The shoulder drum of a robot arm is open at one end, and this cap closes it over the motor; 400 are needed a year. The drum's milled end face is 250 mm across and has three M6 threads on a 228 mm circle. Behind it, the rear of the motor, 90 mm across, and its angled plugs stand 56 mm out of the face on the drum's axis. Their leads, up to 10 mm thick, leave the plugs sideways, at most 45 mm out of the face, and bend back into the drum. The cap keeps lint out and takes the odd knock, but carries no load. It comes off whenever the motor is serviced, with an ordinary hexagon key.

The plugs need more than 56 mm, so the hollow is 74 mm deep in the middle. That leaves 18 mm clear above them. A 10 mm lead couldn't turn in that, but it leaves its plug sideways and has the room beside the motor for its bend.

A spun sheet dome would need brackets added for its screws. A sand casting in A356 brings them in one piece, and a simple pattern suits 400 a year. Walls of 5 to 6 mm pour reliably, and the side leans in by 1.3 mm so that it leaves the mould.

Three notches are milled into the rim, down to a flange 8 mm thick. Short M6 screws therefore do the job, and a key reaches them straight from outside. Behind each notch the casting keeps a wall, so the hollow stays closed. Without draft on the hollow's side, nearly 70 mm deep, the pattern would tear the sand there. These walls therefore lean by 1 degree, which thickens them by 1.2 mm toward the crown. Only the joint face, notches and holes are machined.

The part in CadQuery (millimetres):

```python
"""Shoulder cap."""

import math
import cadquery as cq

STOCK = 3  # machining stock on castings
CLEARANCE = 6.6  # for the M6 screws

SHOULDER_R = 125
SHOULDER_CAP_HOLES = 228
CAP_WALL, CAP_FLANGE = 5, 8
LENGTH, DOME = 66, 13

crown = LENGTH + DOME
hole_r = SHOULDER_CAP_HOLES / 2


def spin(points):
    """Revolves (radius, height) corners about Z; a corner's third number is its radius."""
    corners = [p[:2] for p in points]
    profile = cq.Sketch().polygon(corners + corners[:1])
    for x, z, *radius in points:
        if radius:
            corner = cq.selectors.NearestToPointSelector((x, z, 0))
            profile = profile.reset().vertices(corner).fillet(radius[0])
    return cq.Workplane("XZ").placeSketch(profile.reset()).revolve(360, (0, 0, 0), (0, 1, 0))


def cap_outside():
    r = SHOULDER_R
    return spin([(0, -STOCK), (r, -STOCK), (r - 1.3, LENGTH, 9), (r / 2, crown, 150), (0, crown)])


def cap_core():
    """The cap's hollow, which leaves a boss behind each screw notch."""
    inner, notch = SHOULDER_R - CAP_WALL - 1, hole_r - 8
    core = spin([
        (0, -STOCK),
        (inner, -STOCK),
        (inner - 1.6, LENGTH - 4, 6),
        (SHOULDER_R / 2, crown - CAP_WALL, 120),
        (0, crown - CAP_WALL),
    ])
    x0, x1 = notch - CAP_WALL, SHOULDER_R + 20
    outline = cq.Sketch().push([((x0 + x1) / 2, 0)]).rect(x1 - x0, 34).reset().vertices().fillet(12).reset()
    boss = (
        cq.Workplane("XY")
        .placeSketch(outline)
        .extrude(crown + STOCK, taper=-1)  # draft: thicker toward the crown
        .translate((0, 0, -STOCK))
    )
    for angle in (0, 120, 240):
        core = core.cut(boss.rotate((0, 0, 0), (0, 0, 1), angle))
    return core


sole = cq.Workplane("XY").circle(SHOULDER_R + 2).extrude(-2 * STOCK)

notches = (
    cq.Workplane("XY", origin=(0, 0, CAP_FLANGE))
    .polarArray(hole_r + 10, 0, 360, 3)
    .rect(36, 24)
    .extrude(crown - CAP_FLANGE)
    .edges("|Z")
    .fillet(8.5)
)

screw_holes = (
    cq.Workplane("XY")
    .polarArray(hole_r, 0, 360, 3)
    .circle(CLEARANCE / 2)
    .extrude(CAP_FLANGE)
)

result = cap_outside().cut(cap_core()).cut(sole).cut(notches).cut(screw_holes)
```
